- Locates a battery pack on the floor of a washing robot, so that it is dropped in and lifted out without tools.
- Datum: pack centre and the floor's top face; x along the robot, y across.
- Pack: 150 mm in x, 240 mm in y, 75 mm high, edges rounded to 5 mm, 3.8 kg.
- Floor: M5 studs at y ±165 fix the tray. M5 nuts at y ±140 take the thumb screws of a hold-down strap.
- Strap: 40 mm wide, over the pack at x 0. Its legs stand against the pack's ends.
- Room: x −90 to +105, y ±190.
- The robot may be stood on end, so the pack's 37 N can act along any axis.
- Some water gets in and must drain, through 8 mm holes in the floor at x +90, y ±60.
- 200 a year.

The strap holds the pack down, so the tray only has to stop it from sliding. One piece of 2 mm 5052 does this, laser cut and folded, left bare.

Two long walls stand 151 mm apart and four end tabs 241 mm apart, so the pack drops in with 0.5 mm to spare on each side. The tabs are split either side of the centre, from 30 to 68 mm, to let the strap's legs pass between them. Walls and tabs rise 20 mm above the tray's floor.

A tongue at each end runs out past the pack. It has one 5.5 mm hole for the fixing stud and one for the strap's screw. A 110 × 200 mm opening in the middle saves weight; the rim left round it carries the pack. A closed rim would lie flat on the floor all round and pen in water under the pack, 2 mm deep or up to 44 ml. So at y ±60 slots 10 mm wide run from the opening through the rim and the bend of each long wall, up to 6 mm above the floor. Those on the +x side let the water out to the drain holes; with the same slots on the −x side, the tray can be fitted either way round. The 16 mm of wall left above the slots tie the rim together.

CAD program (build123d, mm):

```python
"""Battery tray. Two walls and four tabs locate the pack; two tongues are bolted to the floor."""

from itertools import pairwise
from build123d import *

CUT = Mode.SUBTRACT
SIDES = (-1, 1)  # left, right; also front, rear
SHEET = 2
CLEAR = {3: 3.4, 4: 4.5, 5: 5.5, 6: 6.6, 8: 8.4}
BATTERY_X = (150, 300)
BATTERY_Y = 120
STRAP_Y = 140
TRAY_H, TRAY_STUD_Y, TRAY_TONGUE, TRAY_TAB = 22, 165, 27, (30, 68)
TRAY_DRAIN, TRAY_DRAIN_H = (55, 65), 6  # slots in line with the floor's drain holes; they end above the bend


def end_plane(x):
    """Along the robot at x: sketch x is y, sketch y is z."""
    return Plane.YZ.offset(x)


def bent(plane, t, *face):
    """Section of a folded sheet: one face runs through the corners given, the metal lies to its right."""
    corners = [Vector(*p) for p in face]
    ways = [(b - a).normalized() for a, b in pairwise(corners)]
    right = [Vector(w.Y, -w.X) for w in ways]
    back = [p + (a + b) * (t / (1 + a.dot(b))) for p, a, b in zip(corners, [right[0], *right], [*right, right[-1]])]
    with BuildSketch(plane) as section:
        Polygon(*corners, *back[::-1], align=None)
        for near, far, (a, b) in zip(corners[1:], back[1:], pairwise(ways)):
            for corner, radius in zip((near, far), (t, 2 * t) if a.cross(b).Z > 0 else (2 * t, t)):
                fillet(section.vertices().sort_by_distance(corner)[0], radius)
    return section.sketch


def patch(plane, across, along, radius=0):
    """A rectangle between two pairs of coordinates."""
    with BuildSketch(plane) as sketch:
        with Locations((sum(across) / 2, sum(along) / 2)):
            Rectangle(abs(across[1] - across[0]), abs(along[1] - along[0]))
        if radius:
            fillet(sketch.vertices(), radius)
    return sketch.sketch


def rounds(plane, d, *spots):
    with BuildSketch(plane) as sketch:
        with Locations(*(spots or [(0, 0)])):
            Circle(d / 2)
    return sketch.sketch


half, end = (BATTERY_X[1] - BATTERY_X[0]) / 2 + 0.5, BATTERY_Y + 0.5
with BuildPart() as tray:
    extrude(bent(Plane.XZ, SHEET, (-half, TRAY_H), (-half, SHEET), (half, SHEET), (half, TRAY_H)), end - 2 * SHEET, both=True)
    for x in (-TRAY_TAB[1], TRAY_TAB[0]):
        extrude(bent(end_plane(x), SHEET, (-end, TRAY_H), (-end, SHEET), (end, SHEET), (end, TRAY_H)), TRAY_TAB[1] - TRAY_TAB[0])
    extrude(patch(Plane.XY, (-TRAY_TONGUE, TRAY_TONGUE), (-TRAY_STUD_Y - 8, TRAY_STUD_Y + 8), 5), SHEET)
    extrude(rounds(Plane.XY, CLEAR[5], *[(0, s * y) for s in SIDES for y in (STRAP_Y, TRAY_STUD_Y)]), SHEET, mode=CUT)
    extrude(patch(Plane.XY, (-55, 55), (-100, 100), 10), SHEET, mode=CUT)
    for s in SIDES:  # through the rim and both walls, so that the tray fits either way round
        extrude(patch(Plane.YZ, [s * y for y in TRAY_DRAIN], (0, TRAY_DRAIN_H)), half + SHEET, both=True, mode=CUT)

result = tray.part
```
